- Holds an encoder's glass disc on the end of a motor shaft. The disc's track, at radius 14.5, must be centred within 0.005 mm during assembly, then cemented.
- Datum: the shaft's shoulder, z = 0.
- Shaft tail: 7.98 mm diameter, 12.5 long, with a flat 3.5 mm from the axis between z = 6.5 and 12.5.
- Disc: 1 mm thick, 33.2 mm outside, underside at z = 5. Its bore is 16 mm with a flat 7.55 mm from the axis, which sets the index and must lie on the same side as the shaft's flat.
- Around it: a fixed plate with a 22.6 mm bore up to z = 2; a sensor board up to z = 3, beginning 11 mm from the axis; a light holder from z = 7.2, beginning 11.5 mm from the axis.
- Up to 4500 r/min, and about 96 °C.
- 60,000 a year.

The disc can lie no squarer to the shaft than its seat does, so seat, flange and bore are turned in one chucking. Aluminium cuts fast at 60,000 a year and is light on the shaft's end.

A 12 mm foot stands on the shoulder and sets the disc's height. The flange is 20 mm across and 1.5 thick, which clears the sensor board. The disc rests on a land 17.4 mm across. Outside it, a step 0.2 mm deep holds the cement.

The spigot is 15.9 mm in the disc's 16 mm bore. That 0.05 mm all round lets the disc be nudged true. It also leaves room for heat: the hub outgrows the glass by about 15.9 x 14e-6 x 76 = 0.02 mm, so it stays clear of the bore unless the disc is nudged right against it. A flat at 7.5 mm clocks the disc. The M3 set screw at z = 9.5 meets the middle of the shaft's flat.

The model, in CadQuery:

```python
"""Disc hub."""

import cadquery as cq

TAIL_D = 8
TAIL_L = 12.5
DISC_BORE = 16
DISC_FLAT = 7.5
DISC_AT = 5
HUB_FOOT_D, HUB_FLANGE_D, HUB_FLANGE_T, SET_SCREW_AT, GLUE_GAP = 12, 20, 1.5, 9.5, 0.05
DISC_LAND_D, CEMENT_T = 17.4, 0.2  # the disc lies on a land of the hub's flange


def section(points):
    """A closed half section of (radius, height) points, to be revolved about z."""
    return cq.Workplane("XZ").polyline(points).close()


def hub_section():
    """The foot stands on the shaft's shoulder, which sets the disc's height over the detector."""
    bore, foot, seat, under, c = TAIL_D / 2, HUB_FOOT_D / 2, (DISC_BORE - 2 * GLUE_GAP) / 2, DISC_AT - HUB_FLANGE_T, 0.3
    rim, land, step = HUB_FLANGE_D / 2, DISC_LAND_D / 2, DISC_AT - CEMENT_T
    return [(bore + c, 0), (foot, 0), (foot, under), (rim, under), (rim, step), (land, step), (land, DISC_AT), (seat, DISC_AT), (seat, TAIL_L - c), (seat - c, TAIL_L), (bore, TAIL_L), (bore, c)]


hub = section(hub_section()).revolve(360, (0, 0, 0), (0, 1, 0))

# the flat that clocks the disc
flat = cq.Workplane("XY", origin=(DISC_FLAT, 0, DISC_AT)).box(
    DISC_BORE, DISC_BORE, TAIL_L, centered=(False, True, False)
)
set_screw = cq.Workplane("YZ", origin=(0, 0, SET_SCREW_AT)).circle(1.5).extrude(DISC_BORE)

result = hub.cut(flat).cut(set_screw)
```
